Between two facing bevel gears of a rover's differential (16 teeth, module 3, 11 mm wide, on one line across the body) runs an idler that makes them turn opposite ways. Its axis meets theirs at right angles; measured along it from the crossing, it turns on two ball bearings, 5 x 16 x 5 mm, at 12 to 17 and 24 to 29 mm, with an aluminium spacer 8 mm in diameter between their inner rings, and a fixed sleeve's flange begins at 29.6 mm. The teeth bring 75 N across the axis at 20 mm, twice that in knocks, through a slow swing of 25 degrees each way; the body is dry, and 30 are needed a year.

Both mating gears push the same way across the axis, at 20 mm from the crossing. The bearings' centres lie at 14.5 and 26.5 mm, so the load falls between them and the gear doesn't tilt out of mesh.

The teeth match the neighbours: 16 of module 3, on a 45 degree cone. Behind them the web ends at 29 mm, short of the fixed flange. A 21 mm tube carries the front bearing forward of the web.

Each bearing is pressed into a 15.97 mm seat. Between the seats the bore narrows to shoulders that can touch only the outer rings, then to an 8.8 mm waist. The rear bearing sits on its shoulder. The front one stands 0.2 mm off its own, as the shoulders are 6.8 mm apart and the spacer is 7 mm long; it isn't pressed home, but takes its place from the spacer, so that the balls aren't squeezed. The waist holds the loose spacer near centre while the screw is passed through.

PLA, printed back down with the teeth up, is strong enough for two teeth at 75 N each in a knock. Print accuracy isn't enough for bearings, so one seat is reamed and the other milled with its shoulder.

The model, in build123d:

```python
"""Idler gear."""

import math
from build123d import *

SEAM = 0.2
PRESS = 0.03
B625 = (5, 8.5, 16, 5)
SPACER_GUIDE_D = 8.8
BEVEL_M = 3
BEVEL_TEETH = 16
BEVEL_FACE = 11
BEVEL_PLAY = 0.2
BEVEL_WEB = (20, 29)
IDLER_BEARINGS = (12, 24)
CUT = Mode.SUBTRACT


def round_z(at, d, zs, mode=Mode.ADD):
    with Locations((*at, sum(zs) / 2)):
        Cylinder(d / 2, abs(zs[1] - zs[0]), mode=mode)


def outline(points, radius=0):
    """A polygon, with rounded corners if a radius is given."""
    turn = sum(a[0] * b[1] - a[1] * b[0] for a, b in zip(points, [*points[1:], points[0]]))
    with BuildSketch() as sketch:
        Polygon(*(points if turn > 0 else points[::-1]), align=None)
        if radius:
            fillet(sketch.vertices(), radius)
    return sketch.sketch


def turned_z(profile, at=(0, 0), mode=Mode.ADD):
    """Revolves an (r, z) profile about an upright axis."""
    revolve(Plane((*at, 0), (1, 0, 0), (0, -1, 0)) * outline(profile), Axis((*at, 0), (0, 0, 1)), mode=mode)


def seat(d, mouth, floor):
    """The (r, length) profile of a bore with a lead-in at its mouth."""
    lead = math.copysign(0.5, floor - mouth)
    return [(0, mouth), (d / 2 + 0.5, mouth), (d / 2, mouth + lead), (d / 2, floor), (0, floor)]


def spacer_guide(start, end):
    """The (r, length) profile between two 625 bearings: shoulders for their outer rings, and a waist that centres the spacer."""
    shoulder, waist = B625[2] / 2 - 1.5, SPACER_GUIDE_D / 2
    slope = shoulder - waist
    return [(0, start), (shoulder, start), (waist, start + slope), (waist, end - slope), (shoulder, end), (0, end)]


def tooth_outline(module, teeth, play):
    """(across, height over the pitch line) along one flank of a 20 degree involute tooth, from root to tip."""
    pitch = module * teeth / 2
    base = pitch * math.cos(math.radians(20))
    involute = lambda r: math.tan(a := math.acos(min(base / r, 1))) - a
    flank = []
    for height in (-1.6, -0.8, -0.4, 0, 0.35, 0.7, 1):
        r = pitch + height * module
        half = (math.pi * module - play) / 4 / pitch + involute(pitch) - involute(r)
        flank.append((r * math.sin(half), r * math.cos(half) - pitch))
    return flank


def tooth(module, teeth, play):
    flank = tooth_outline(module, teeth, play)
    back = [(-a, h) for a, h in flank[::-1]]
    with BuildSketch() as sketch:
        with BuildLine():
            Line(flank[0], flank[1])
            Spline(*flank[1:])
            Line(flank[-1], back[0])
            Spline(*back[:-1])
            Polyline(back[-2], back[-1], flank[0])
        make_face()
    return sketch.sketch


def bevel_wheel():
    """A mitre gear whose pitch cone has its apex at the origin and opens toward +z; a gap lies along +x."""
    r, k = BEVEL_M * BEVEL_TEETH / 2, math.sqrt(0.5)
    toe, drop = 1 - BEVEL_FACE * k / r, 1.25 * BEVEL_M * k
    heel_root, toe_root = (r - drop, r + drop), ((r - drop) * toe, (r + drop) * toe)
    front, back = BEVEL_WEB
    turned_z([(0, front), (2 * r * toe - front, front), toe_root, heel_root, (2 * r - back, back), (0, back)])
    form = tooth(BEVEL_M, BEVEL_TEETH / k, BEVEL_PLAY * 2)
    heel = Plane((r, 0, r), (0, 1, 0), (-k, 0, -k)) * form
    one = loft([heel.face(), scale(heel, toe, about=(0, 0, 0), mode=Mode.PRIVATE).face()], ruled=True, mode=Mode.PRIVATE)
    with PolarLocations(0, BEVEL_TEETH, start_angle=180 / BEVEL_TEETH):
        add(one)


# On two 625 bearings
toe, heel = IDLER_BEARINGS
shoulder = toe + B625[3] + SEAM
with BuildPart() as gear:
    bevel_wheel()
    round_z((0, 0), B625[2] + 5, (toe, BEVEL_WEB[0]))
    turned_z(seat(B625[2] - PRESS, toe, shoulder), mode=CUT)
    turned_z(seat(B625[2] - PRESS, heel + B625[3], heel), mode=CUT)
    turned_z(spacer_guide(shoulder, heel), mode=CUT)

result = gear.part
```
